Design the long beam that carries the middle of a moving simulator cab's floor. Twelve are needed a year.

Position x runs forward from the cab's centre, z up from the hall floor.

- It lies on two frame beams whose tops are at z = 2,670. It crosses them at x = 1,050 and x = −1,580.
- Floor joists, 100 wide, lie across it with their undersides at z = 2,970. The foremost ends at x = 1,800; the rearmost spans x = −2,900 to −2,800 and needs at least half its width supported.
- A belly panel slopes below the tail. Its upper face rises from z = 2,718 at x = −2,434 to z = 2,769 at x = −2,770. The beam must stay above it.
- Load: 52 kN spread along the length, with the cab accelerating upward.
- All neighbours are welded steel.

The frame and the joists leave exactly 300 of height, so I take a hollow section 150 × 300 × 8 in S355. It welds directly to both, and its closed shape resists twist.

The tail overhangs its rear support by 1,280 at the top. With 52 kN spread over the beam, the bending stress stays under 20 MPa there and between the supports. Stiffness comes with the depth: the tail sinks only a few tenths of a millimetre.

A square end would go through the belly panel. The tail is sawn at 60° from square instead, so the top runs back to x = −2,860 while the bottom stops at −2,340. The rear joist keeps 60 of its 100 width on the beam.

The front is cut square at x = 1,800, flush with the foremost joist. Two saw cuts make the piece; it is painted with the frame after welding.

The part in CadQuery (millimetres):

```python
"""Inner girder. x runs forward from the middle of the sawn tail, which lies 2600 behind the cab's centre; z = 0 is at half height, 2820 above the hall floor."""

import math
import cadquery as cq

GIRDER = (150, 300, 8)
INNER_GIRDER = (300, -2600)
GIRDER_NOSE_X = 1800
GIRDER_TAIL = (0, -60)

w, h, wall = GIRDER
length = GIRDER_NOSE_X - INNER_GIRDER[1]
mitre, bevel = GIRDER_TAIL

# hollow section along x, overlong at the tail
profile = cq.Workplane("YZ", origin=(-w - h, 0, 0))
outside = profile.rect(w, h).extrude(length + w + h).edges("|X").fillet(2 * wall)
inside = (
    profile.rect(w - 2 * wall, h - 2 * wall)
    .extrude(length + w + h)
    .edges("|X")
    .fillet(wall)
)

# wedge sawn off the tail, bevelled across the height
reach = h * math.tan(math.radians(-bevel))
offcut = (
    cq.Workplane("XZ")
    .polyline([(-reach, h), (-reach, -h), (reach, -h)])
    .close()
    .extrude(w, both=True)
)

result = outside.cut(inside).cut(offcut)
```
